- Half of an oil-filled housing for a three-stage gear train; a lid closes it at a flat joint.
- Datum: output axis and joint. Axes (x, y): output 0, 0; third -108.0, -19.0; second -189.0, -33.3; input -243.3, 4.7.
- Bearings begin 40 behind the joint: 65 x 100 x 18, 30 x 72 x 19, 25 x 52 x 15, 20 x 47 x 14. Their peak loads are 27, 18, 6.4 and 1.3 kN.
- Largest wheels on this side: radius 90.4 on the output, to 30 deep; radius 55.1 on the second shaft, to 32 deep.
- Output and input pass out through seals 65 x 90 x 10 and 20 x 35 x 7.
- On a face 74 behind the joint: a torque arm with eight M10 of class 10.9 on a 120 circle round the output, 2,000 N m, its eye 310 from the output axis; a motor bell with spigot 60 and four M10 on a 96 circle round the input.
- Nothing lower than y = -150. 60 a year.

Four bearing seats must stay parallel and in place, so they are milled in one set-up with the joint face. A grey iron casting gives the bosses for them, and it is moulded joint down with 1.5 degrees of draft.

The wall is 8 mm and passes about 4 mm from the output's wheel. Round the input it stands 68 mm off the pinion, because the back must carry the bell's 140 mm boss there. A line drawn tight round output and input alone would cut into the second shaft's wheel. A third corner at the lower left makes the bottom level and clears it.

All four bosses end 74 mm behind the joint, so arm and bell sit on one machined level. At the output, 27 kN on 100 x 18 mm is 15 MPa. The arm's eight screws share 2,000 N m at 60 mm radius, about 4.2 kN each. The reaction at the arm's eye, 2,000 N m over 310 mm or 6.5 kN, adds 0.8 kN to each, so the two screws nearest the eye carry 4.9 kN. Friction under the arm must hold that: at 0.15, a screw of class 10.9 tightened to 40 kN holds 6 kN, but one of class 8.8 at 29 kN only 4.4 kN. The threads are 18 mm deep.

Round the joint runs a rim 22 wide and 14 thick, with twelve M8 threads and two dowel holes, which are reamed in the same set-up as the seats.

CAD program (CadQuery, mm):

```python
"""Reducer case."""

from math import acos, atan2, cos, hypot, pi, radians, sin, tan
import cadquery as cq

RING_PLAY = 0.02
DRAFT, ROOT_R = 1.5, 3  # of all iron castings
HELIX = 10
STAGES = [(1.5, 16, 71), (2, 15, 66), (3, 14, 58)]  # normal module, pinion teeth, wheel teeth
CENTRES = [m * (a + b) / 2 / cos(radians(HELIX)) for m, a, b in STAGES]
TRAIN_DIP, INPUT_RISE = 10, 35
THIRD = (-CENTRES[2] * cos(radians(TRAIN_DIP)), -CENTRES[2] * sin(radians(TRAIN_DIP)))
SECOND = (THIRD[0] - CENTRES[1] * cos(radians(TRAIN_DIP)), THIRD[1] - CENTRES[1] * sin(radians(TRAIN_DIP)))
INPUT = (SECOND[0] - CENTRES[0] * cos(radians(INPUT_RISE)), SECOND[1] + CENTRES[0] * sin(radians(INPUT_RISE)))
OUTPUT = (0, 0)
CASE_SHAPE = [(*OUTPUT, 103), (*INPUT, 90), (-228, -83, 20)]
CASE_WALL = 8
CASE_RIM = 22
CASE_RIM_T = 14
BOLT_LINE = 12.5
CASE_SCREWS = 12
CASE_FLOOR, CASE_BACK, CASE_PAD = -40, -48, -74
B6204, NJ205, NJ306, NJ1013 = (20, 47, 14), (25, 52, 15), (30, 72, 19), (65, 100, 18)
RELIEF = 8
RELIEF_H = 3
OUTPUT_SEAL, INPUT_SEAL = (65, 90, 10), (20, 35, 7)
CASE_SEAL_Z = -73
INPUT_SEAL_Z = -68
BELL_PAD_D = 140
BELL_SPIGOT_D = 60
BELL_SPIGOT_H = 4
BELL_CIRCLE = 96
ARM_CIRCLE = 120


def belt(circles, grow=0):
    """Outline drawn tight round circles (x, y, radius), which are listed anticlockwise."""
    circles = [(x, y, r + grow) for x, y, r in circles]
    pairs = list(zip(circles, circles[1:] + circles[:1]))
    normals = [atan2(b[1] - a[1], b[0] - a[0]) - acos((a[2] - b[2]) / hypot(b[0] - a[0], b[1] - a[1])) for a, b in pairs]
    on = lambda c, angle: cq.Vector(c[0] + c[2] * cos(angle), c[1] + c[2] * sin(angle), 0)
    edges = []
    for k, (a, b) in enumerate(pairs):
        sweep_angle = (normals[k] - normals[k - 1]) % (2 * pi)
        edges.append(cq.Edge.makeThreePointArc(on(a, normals[k - 1]), on(a, normals[k - 1] + sweep_angle / 2), on(a, normals[k])))
        edges.append(cq.Edge.makeLine(on(a, normals[k]), on(b, normals[k])))
    return cq.Wire.combine(edges)[0]


def cast(wire, depth):
    """The outline extruded down from the joint face, with draft."""
    return cq.Workplane("XY").newObject([wire]).toPending().extrude(-depth, taper=DRAFT)


def ring_of(circle, count, start=0, about=(0, 0)):
    angles = [radians(start + 360 * k / count) for k in range(count)]
    return [(about[0] + circle / 2 * cos(a), about[1] + circle / 2 * sin(a)) for a in angles]


def rounds(places, d, z0, z1):
    """Cylinders along z, to add or take away."""
    return cq.Workplane("XY", origin=(0, 0, min(z0, z1))).pushPoints(places).circle(d / 2).extrude(abs(z1 - z0))


def boss(place, d, root, tip):
    """A cast boss, d across at its tip, with draft."""
    foot = d / 2 + (root - tip) * tan(radians(DRAFT))
    return cq.Workplane(obj=cq.Solid.makeCone(d / 2, foot, root - tip, cq.Vector(*place, tip)))


def roots(shape, *levels):
    """The edges where walls and bosses stand on the flat faces at those z."""
    flats = [f for f in shape.faces("|Z").vals() if any(abs(f.Center().z - z) < 0.01 for z in levels)]
    return [edge for face in flats for wire in face.innerWires() for edge in wire.Edges()]


def turned(corners):
    """A round piece from its half section (radius, z)."""
    return cq.Workplane("XZ").polyline(corners).close().revolve(360, (0, 0, 0), (0, 1, 0))


def tapped_m10(face, depth, drilled):
    """Blind tapped hole that enters the face at that z and runs up."""
    d, core = 10, 8.5
    hole = [(0, 0), (d / 2, 0), (d / 2, depth), (core / 2, depth), (core / 2, drilled), (0, drilled + core / 2 * tan(radians(20)))]
    return turned([(r, face + z) for r, z in hole])


def along_rim(count, start):
    line = belt(CASE_SHAPE, BOLT_LINE)
    return [(round(p.x), round(p.y)) for p in (line.positionAt((start + k) / count) for k in range(count))]


CASE_BOLTS = along_rim(CASE_SCREWS, 0.25)
DOWELS = along_rim(CASE_SCREWS, 0.75)[1::CASE_SCREWS // 2]
SHAFT_SEATS = [(OUTPUT, NJ1013), (THIRD, NJ306), (SECOND, NJ205), (INPUT, B6204)]
ARM_BOLTS = ring_of(ARM_CIRCLE, 8, 22.5)
PAD_TAP = 18
PAD_DRILL = 23
SEAL_LIP = 6
DOWEL_D = 8
DOWEL_PRESS = 0.02


def seat_diameter(bearing):
    """H7, so that the outer rings slide in by hand and float. The largest lies at the foot of its tolerance."""
    return bearing[1] + (0 if bearing == NJ1013 else RING_PLAY)


def seat_bore(place, bearing, mouth):
    """A bearing seat with its lead-in, and a relief that clears the inner ring."""
    r, width = seat_diameter(bearing) / 2, bearing[2]
    corners = [(0, 0), (r + 0.5, 0), (r, 0.5), (r, width), (r - RELIEF / 2, width), (r - RELIEF / 2, width + RELIEF_H), (0, width + RELIEF_H)]
    return turned([(a, mouth - z) for a, z in corners]).translate((*place, 0))


def case_room():
    return cast(belt(CASE_SHAPE, -CASE_WALL), -CASE_FLOOR).faces("<Z").edges().fillet(4)


def case_body():
    body = cast(belt(CASE_SHAPE), -CASE_BACK).faces("<Z").edges().fillet(10)
    body = body.union(cast(belt(CASE_SHAPE, CASE_RIM), CASE_RIM_T))
    for place, d in ((OUTPUT, 144), (THIRD, 106), (SECOND, 78), (INPUT, BELL_PAD_D)):
        body = body.union(boss(place, d, CASE_FLOOR, CASE_PAD))
    return body.newObject(roots(body, -CASE_RIM_T, CASE_BACK)).fillet(ROOT_R)


part = case_body().cut(case_room())
for place, bearing in SHAFT_SEATS:
    part = part.cut(seat_bore(place, bearing, CASE_FLOOR))
for place, seal, z in ((OUTPUT, OUTPUT_SEAL, CASE_SEAL_Z), (INPUT, INPUT_SEAL, INPUT_SEAL_Z)):
    part = part.cut(rounds([place], seal[1] - SEAL_LIP, CASE_FLOOR, CASE_PAD))
    part = part.cut(rounds([place], seal[1], z + seal[2], CASE_PAD))
part = part.cut(rounds([INPUT], BELL_SPIGOT_D, CASE_PAD, CASE_PAD + BELL_SPIGOT_H + 0.5))
pad_hole = tapped_m10(CASE_PAD, PAD_TAP, PAD_DRILL)
for x, y in ARM_BOLTS + ring_of(BELL_CIRCLE, 4, about=INPUT):
    part = part.cut(pad_hole.translate((x, y, 0)))
part = part.cut(rounds(CASE_BOLTS, 8, 0, -CASE_RIM_T))
part = part.cut(rounds(DOWELS, DOWEL_D - DOWEL_PRESS, 0, -CASE_RIM_T))

result = part
```
